Sheets stacked 64.4 mm long form the stator core of a servo motor, at 920,000 sheets a year, 184 to a motor. Measured from the motor's axis, the core must stay tight in a 50 mm aluminium bore to 150 °C and pass over a 2.5 mm pin that reaches in to radius 23.5 at 0°; the rotor inside is 25 mm across, and 1.2 mm insulator pegs enter the core at radius 23.6, at 60°, 180° and 300°. Twelve coils, one to a tooth with a tooth at 0°, are wound by a 1.2 mm needle past 0.2 mm insulation on each side, while eight poles put about 0.85 T in the gap at up to 467 Hz.

At 467 Hz eddy currents call for thin sheet, so I choose 0.35 mm M270-35A. The volume pays for a progressive die, and the strip carries bonding varnish, so the stack needs no rivets or welds.

The bore is 26 mm, 0.5 mm clear of the rotor. Each tooth gathers 6.8 mm of bore circumference into 3.4 mm of steel, so it works at about 0.85 × 6.8 / 3.4 = 1.7 T, close to saturation. With twelve teeth to eight poles, neighbouring teeth peak a third of a cycle apart, so the yoke carries up to 1/√3, or 0.58, of a tooth's peak flux. It is about 1.95 mm at its thinnest behind the slots, so it works at about 1.7 × 0.58 × 3.4 / 1.95 = 1.7 T, as close to saturation as the teeth. Only beside the pin's notch does it narrow to about 1.4 mm, and there it saturates.

The slot mouth is 2 mm: 1.2 mm for the needle, 0.4 mm for insulation, and 0.2 mm spare on each side. The outside is 50.08 mm, for a shrink fit that lasts to about 160 °C. A notch 2.6 mm wide clears the pin by 0.1 mm at its floor. The three 1.4 mm peg holes lie behind teeth, where the yoke is thicker.

The model, in FreeCAD:

```python
"""Lamination."""

import math
import FreeCAD as App
import Part
from FreeCAD import Vector

SIDE = 55
HALF = SIDE / 2
STATOR_D = 50
SHRINK_FIT = 0.08
PIN_D = 2.5
PIN_L = 4
NOTCH_PLAY = 0.1
TEETH = 12
SHEET_T = 0.35
HALF_PITCH = 180 / TEETH
STATOR_BORE, TOOTH_W, TIP_U, YOKE_U, SLOT_MOUTH, SLOT_R, TIP_R = 26, 3.4, 14, 22.3, 2, 0.4, 0.3
PEGS = 3
PEG_TURN = 60
PEG_U = 23.6
STACK_HOLE = 1.4

Z = Vector(0, 0, 1)


def polar(r, angle):
    return r * math.cos(math.radians(angle)), r * math.sin(math.radians(angle))


def swung(x, y, angle):
    c, s = polar(1, angle)
    return x * c - y * s, x * s + y * c


def outline(points):
    """A closed outline; a third number rounds that corner."""
    corners = [Vector(p[0], p[1], 0) for p in points]
    ends, arcs = [], []
    for i, p in enumerate(points):
        corner = corners[i]
        if len(p) == 2:
            ends.append((corner, corner))
            arcs.append(None)
            continue
        r = p[2]
        back = (corners[i - 1] - corner).normalize()
        ahead = (corners[(i + 1) % len(corners)] - corner).normalize()
        half_angle = back.getAngle(ahead) / 2
        reach = r / math.tan(half_angle)
        first, last = corner + back * reach, corner + ahead * reach
        middle = corner + (back + ahead).normalize() * (r / math.sin(half_angle) - r)
        ends.append((first, last))
        arcs.append(Part.Arc(first, middle, last).toShape())

    edges = []
    for i, arc in enumerate(arcs):
        if arc:
            edges.append(arc)
        edges.append(Part.LineSegment(ends[i][1], ends[(i + 1) % len(ends)][0]).toShape())
    return Part.Face(Part.Wire(edges))


def beside_tooth(u, v):
    """A point beside a tooth, seen from the slot's centre line."""
    return swung(u, v, -HALF_PITCH)


def both_sides(half, apex):
    return [*half, apex, *[(p[0], -p[1], *p[2:]) for p in half[::-1]]]


def slot_points():
    """One slot about +X, from just inside the bore."""
    c, s = polar(1, HALF_PITCH)
    mouth, flank = SLOT_MOUTH / 2, TOOTH_W / 2
    half = [
        (STATOR_BORE / 2 - 1, -mouth),
        ((TIP_U - mouth * s) / c, -mouth, TIP_R),
        (*beside_tooth(TIP_U, flank), SLOT_R),
        (*beside_tooth(YOKE_U, flank), SLOT_R),
    ]
    return both_sides(half, (YOKE_U / c, 0, SLOT_R))


def key_notch():
    """It runs over the housing's pin as the stator goes in."""
    floor, w = HALF - PIN_L - NOTCH_PLAY, (PIN_D + NOTCH_PLAY) / 2
    return [(HALF - 2, w), (floor, w, 0.2), (floor, -w, 0.2), (HALF - 2, -w)]


def toothed_ring(outside, bore):
    # the bore's seam is turned into a slot, so that every tooth tip is one face
    hole = Part.makeCylinder(bore / 2, SHEET_T).rotated(Vector(), Z, HALF_PITCH)
    ring = Part.makeCylinder(outside / 2, SHEET_T).cut(hole)
    slot = outline(slot_points()).extrude(Z * SHEET_T)
    return ring.cut([slot.rotated(Vector(), Z, HALF_PITCH + i * 360 / TEETH) for i in range(TEETH)])


ring = toothed_ring(STATOR_D + SHRINK_FIT, STATOR_BORE)
notch = outline(key_notch()).extrude(Z * SHEET_T)
holes = [
    Part.makeCylinder(STACK_HOLE / 2, SHEET_T, Vector(*polar(PEG_U, PEG_TURN + i * 360 / PEGS), 0))
    for i in range(PEGS)
]

result = ring.cut([notch, *holes])
Part.show(result)
```
